- A one-way door on the inlet of a robot's dust bin: open while the fan runs, shut when the bin is carried to the waste.
- Inlet: a slot 96 × 10 mm in a level floor; air comes from below. Datum: its centre.
- The bin's front wall stands 8.8 mm ahead of that centre, with a 1.2 mm radius at its foot. Behind and above there is at least 20 mm of free room.
- The fan gives at most 1,800 Pa, and much less across this opening.
- Fine dust, hair, now and then a rinse with water.
- It may be fixed along the front only.
- 50,000 a year.

A hinge would clog with hair, so the flap is its own hinge: a plain sheet of EPDM rubber, glued along its front edge. EPDM stands rinsing and stays supple.

Thickness decides how it works. At 0.5 mm, and taking 5 MPa for the rubber's stiffness, some 200 Pa over the slot lifts the free edge by about 7 mm. A 1 mm sheet would be eight times as stiff and choke the airflow. When the fan stops, the flap falls back by its own weight and spring.

The sheet is 102 × 15.5 mm. It laps the slot by 3 mm at the sides and rear, which is enough to seal on a flat floor. In front there are 2.5 mm for the glue; more would ride up on the radius at the wall's foot. A simple outline with 1 mm corners suits a steel-rule die.

The model, in CadQuery:

```python
"""Bin flap. Glued along its front edge. The air bends it open; it is drawn shut, as it lies when the fan stands.

The front is -y. The slot's centre is at (0, 50, 0), level with the top of the floor."""

import cadquery as cq

BLEND = 1.2
PLAY = 0.3  # to the radius at the wall's foot; the wall's draft takes 0.2 of it
BIN_Y0 = 38.8
BIN_WALL = 2.2
INLET_HALF = 48
INLET_Y1 = 55

x0, x1 = -INLET_HALF - 3, INLET_HALF + 3
y0, y1 = BIN_Y0 + BIN_WALL + BLEND + PLAY, INLET_Y1 + 3
thickness = 0.5

result = (
    cq.Workplane("XY")
    .center((x0 + x1) / 2, (y0 + y1) / 2)
    .rect(x1 - x0, y1 - y0)
    .extrude(thickness)
    .edges("|Z")
    .fillet(1)
)
```
